Users of a bench microscope pull a prism slide outward by 14, or push it back, with a rod that comes out through the side of the housing. Measured outward from the slide's end face in its pushed-in position, which a stop sets, the slide has an M3 hole threaded 6 deep, and the housing wall lies at 50 to 62 with a 4.5 hole; the rod is put in from outside after the wall is fitted. Beside it, outside the wall, a lamp tube 32 across runs parallel with its axis 23.5 away, and fingers must still get hold of the end; the pull is estimated at 2 N, in a dry laboratory, and 120 rods are needed a year.

Because the rod goes in from outside, everything behind its knob has to pass a 4.5 hole. Knob and rod can then be one turned piece, with no joint to work loose.

The shank is 4 across, which leaves 0.25 a side in the wall, so the rod doesn't rub if slide and hole are slightly out of line. Its end has 4 of M3 thread and a 1 long undercut of 2.3, so that the shoulder pulls up tight on the slide. The undercut is the weakest place, and 2 N on its 4.2 mm² is only 0.5 MPa.

The knob starts at 64.5, which is 2.5 outside the wall when pushed in, so the slide reaches its own stop before the knob meets the wall. It is 9 across and 5 long. Toward the lamp tube 23.5 - 16 - 4.5 = 3 stays free.

Free-cutting steel is stiff at this diameter and threads cleanly. Black oxide protects it.

The model, in FreeCAD:

```python
"""Pull rod."""

import FreeCAD as App
import Part
from FreeCAD import Vector

HEAD_W = 154
HEAD_X = HEAD_W / 2
LEAD_IN = 0.5


def steps(start, *lands):
    """A stepped shaft along z from start, each land (diameter, z of its end)."""
    pieces, z = [], start
    for d, end in lands:
        pieces.append(Part.makeCylinder(d / 2, end - z, Vector(0, 0, z)))
        z = end
    return pieces[0].multiFuse(pieces[1:]).removeSplitter()


def lead_in(shape, *ends, size=LEAD_IN):
    """Chamfers the outer rim of a turned piece's low (0) or high (-1) end."""
    rims = [e for e in shape.Edges if isinstance(e.Curve, Part.Circle)]
    rims.sort(key=lambda e: e.CenterOfMass.z)
    return shape.makeChamfer(size, [rims[end] for end in ends])


PRISM_SLIDE_END = -15

out = HEAD_X + PRISM_SLIDE_END + 0.5
rod = steps(-5, (3, -1), (2.3, 0), (4, out + 2), (9, out + 7))
rod = lead_in(rod, 0, -1)

result = rod
Part.show(result)
```
